The worm of a waiter's corkscrew has to enter a cork held in an 18.5 mm bore and pull it out. Corks are 38 to 50 mm long.

Measure from the pin on which it folds, along its own axis. Its root is fixed in a blind socket, 2.7 mm across, that runs from 8.5 to 13.5 mm. Folded, it lies beside the handle, whose edge is 4.7 mm from the axis beside the start of the thread, and between lever walls 11 mm apart. All of it must stay within 65 mm of the pin.

The worst pull is 400 N along the axis, without a lasting bend. A skewed start can put 20 N sideways on the point. It gets wet with wine and is wiped. Users turn it clockwise to drive it in. One per tool, 100,000 a year.

I coil it from 2.6 mm wire of 420 stainless while soft, braze it into the socket with a 0.05 mm gap all round, and harden it in the same heat. The coil is right-handed and 9 mm across, which clears the handle's edge by 0.2 mm and each lever wall by 1 mm. Its 4.75 turns of 8 mm pitch give 38 mm of thread, the length of the shortest cork.

The wire starts on the axis and three bends lead it out to the coil without leaving the coil's diameter. That lead-in is the weak place. At 400 N, 3.2 mm off centre, it sees 400 x 3.2 / 1.73 = 740 MPa, and an estimated 1,200 MPa on the inside of the bend. Wire of 2.0 mm at the same offset would see 1,630 MPa before any such rise, which is beyond the steel's yield.

Three ground faces, each sloping 15°, make the point.

The part in CadQuery (millimetres):

```python
"""Worm."""

import math

import cadquery as cq

SOCKET_FROM = 8.5
WIRE_D, WORM_D, PITCH, TURNS = 2.6, 9.0, 8.0, 4.75
COIL_R = (WORM_D - WIRE_D) / 2
COIL_FROM, LEAD_R = 22.8, 3.0
LEAD = [cq.Vector(*p) for p in [(SOCKET_FROM, 0, 0), (15.5, 0, 0), (21, 4, -2.4), (COIL_FROM, 2.3, COIL_R), (COIL_FROM, 0, COIL_R)]]  # three bends lead into the coil, within its diameter
COIL_PLANE = cq.Plane(origin=(COIL_FROM, 0, 0), xDir=(0, 0, 1), normal=(1, 0, 0))
COIL = cq.Wire.makeHelix(PITCH, PITCH * TURNS, COIL_R).moved(COIL_PLANE.location).Edges()[0]


def turn_about(axis, angle):
    return cq.Location((0, 0, 0), axis, angle)


FACET_ANGLE, FACET_W = 15, 5
TIP = COIL.positionAt(0.995)
CHORD = TIP - COIL.positionAt(0.95)
POINT = cq.Plane(origin=TIP, xDir=CHORD, normal=CHORD.cross(COIL.tangentAt(0.995))).location
FACETS = [
    (POINT * turn_about((1, 0, 0), turn) * turn_about((0, 1, 0), FACET_ANGLE) * cq.Location((1.5, 0, 0)), length)
    for turn, length in [(-90, 4.3), (30, 7), (150, 7)]
]

# the lead: straight pieces joined by bends of LEAD_R
lead = []
here = LEAD[0]
for before, corner, after in zip(LEAD, LEAD[1:], LEAD[2:]):
    back, onward = (before - corner).normalized(), (after - corner).normalized()
    half = back.getAngle(onward) / 2
    setback = LEAD_R / math.tan(half)
    bend_from, bend_to = corner + back * setback, corner + onward * setback
    middle = corner + (back + onward).normalized() * (LEAD_R / math.sin(half) - LEAD_R)
    lead.append(cq.Edge.makeLine(here, bend_from))
    lead.append(cq.Edge.makeThreePointArc(bend_from, middle, bend_to))
    here = bend_to

# the lead stops at 0.93 of its length, within the last bend
last_straight = (LEAD[-1] - here).Length
lead_length = sum(edge.Length() for edge in lead) + last_straight
bend = lead.pop()
kept = 1 - (0.07 * lead_length - last_straight) / bend.Length()
start = cq.Edge.makeThreePointArc(bend.positionAt(0), bend.positionAt(kept / 2), bend.positionAt(kept))

# the coil without its first 0.015, which gives way to a smooth blend from the lead
COIL_JOIN = 0.015
join = cq.Location((0, 0, PITCH * TURNS * COIL_JOIN), (0, 0, 1), 360 * TURNS * COIL_JOIN)
rest = (
    cq.Wire.makeHelix(PITCH, PITCH * TURNS * (1 - COIL_JOIN), COIL_R)
    .moved(COIL_PLANE.location * join)
    .Edges()[0]
)
blend = cq.Edge.makeSpline(
    [start.positionAt(1), rest.positionAt(0)],
    tangents=[start.tangentAt(1), rest.tangentAt(0)],
)
coil = cq.Wire.assembleEdges([blend, rest]).clean()  # one smooth curve
path = cq.Wire.assembleEdges([*lead, start, *coil.Edges()])

worm = (
    cq.Workplane("YZ", origin=(SOCKET_FROM, 0, 0))
    .circle(WIRE_D / 2)
    .sweep(path, transition="transformed", clean=False)
)
for place, length in FACETS:
    facet = (
        cq.Workplane(cq.Plane(place))
        .center(-length, 0)
        .box(length, FACET_W, WIRE_D, centered=(False, True, False))
    )
    worm = worm.cut(facet, clean=False)

result = worm
```
